A 3 t lever chain hoist hangs its chain sheave between two side plates. This plate is the one on the gear side. It works outdoors in dust and splashes.

From the sheave's axis, angles anticlockwise from x, it takes:
- the sheave's bearing race, 52 mm, at (0, 0)
- two idler bearing bushes, 30 mm, at (0, ±48)
- the top hook's pin, 18 mm, at (18, 88)
- four M10 stay bolts at (±58, ±70)
- two 6 mm dowels for the gear cover at (±60, 0)
- two guide rollers with 14 mm journals, 64 mm out at -52° and 142°
- three guard tabs, 8 x 3 mm, 58.5 mm out at -26°, 45° and 116°
- a stripper tab, 6 mm thick, from 50 to 64 mm out at -123°

Pin and race each bring half the load, 14.7 kN. Each idler adds an estimated 8.7 kN. Proof load is 1.25 times that, without permanent set. We need 6,000 a year.

Sheave, idlers and guide rollers are located by this plate, so the positions of its seats matter more than its outline. It is blanked and pierced from 6 mm S355, which suits 6,000 a year, and tumbled. The bearing seats are then bored in one set-up, because the gears mesh only if the idlers sit 48 mm from the sheave's axis. The dowel holes are not pierced but drilled and reamed in that same set-up, since the dowels are pressed in and place the gear cover, which carries the idlers' far ends. Last, the plate is painted against rust, with the bearing seats and dowel holes masked.

The top pin presses hardest on the 6 mm thickness, with 14.7 kN / (18 x 6 mm) = 136 MPa, or 170 MPa at proof, well under the 355 MPa yield. The outline rises to a rounded peak round this hole and leaves 14 mm of steel above it.

Between the race's seat and each idler seat 48 - 26 - 15 = 7 mm remains. That is more than the plate's thickness, so the web survives piercing.

The guard's tabs go into plain round 9 mm holes, since an 8 x 3 mm tab measures 8.5 mm across its corners. Only the stripper needs a slot, 6.4 mm wide.

The model, in CadQuery:

```python
"""Gear plate."""

import math
import cadquery as cq

PLATE = 6
PLATE_RIM = [(-71, 83, 14), (-71, -81, 14), (5, -99, 60), (71, -81, 14), (71, 85, 16), (19, 114, 26)]
STAYS = [(x, y) for x in (-58, 58) for y in (-70, 70)]
STAY_HOLE = 10.2
TOP_PIN_AT, TOP_PIN_D = (18, 88), 18
DOWELS = [(60, 0), (-60, 0)]
DOWEL_D = 6
RACE_D = 52
ROLLERS_AT = (-52, 142)
ROLLER_R = 64
ROLLER_HOLE = 14.3
GUARD_R, GUARD_T, GUARD_TABS, TAB_HOLE = 57, 3, (-26, 45, 116), 9
STRIPPER_AT, STRIPPER_TAB = -123, (50, 64)
MODULE = 3
PINION = (8, 0.3, 0.83)
WHEEL = (24, -0.3, 1)
CENTRES = MODULE * (PINION[0] + WHEEL[0]) / 2
IDLERS = [(0, CENTRES), (0, -CENTRES)]
BUSH_D = 30


def polar(r, degrees):
    return r * math.cos(math.radians(degrees)), r * math.sin(math.radians(degrees))


ROLLERS = [polar(ROLLER_R, a) for a in ROLLERS_AT]
TAB_HOLES = [polar(GUARD_R + GUARD_T / 2, a) for a in GUARD_TABS]
stripper_slot = (
    cq.Workplane("XY")
    .center(sum(STRIPPER_TAB) / 2, 0)
    .rect(STRIPPER_TAB[1] - STRIPPER_TAB[0] + 1.2, PLATE + 0.4)
    .extrude(PLATE)
    .edges("|Z")
    .fillet(1)
    .rotate((0, 0, 0), (0, 0, 1), STRIPPER_AT)
)
holes = [(BUSH_D, IDLERS), (DOWEL_D, DOWELS)]

plate = cq.Workplane("XY").polyline([(x, y) for x, y, _ in PLATE_RIM]).close().extrude(PLATE)
for x, y, radius in PLATE_RIM:
    plate = plate.edges("|Z").edges(cq.selectors.NearestToPointSelector((x, y, PLATE / 2))).fillet(radius)

for d, places in [(RACE_D, [(0, 0)]), (TOP_PIN_D, [TOP_PIN_AT]), (STAY_HOLE, STAYS), (TAB_HOLE, TAB_HOLES), (ROLLER_HOLE, ROLLERS), *holes]:
    plate = plate.cut(cq.Workplane("XY").pushPoints(places).circle(d / 2).extrude(PLATE))

result = plate.cut(stripper_slot)
```
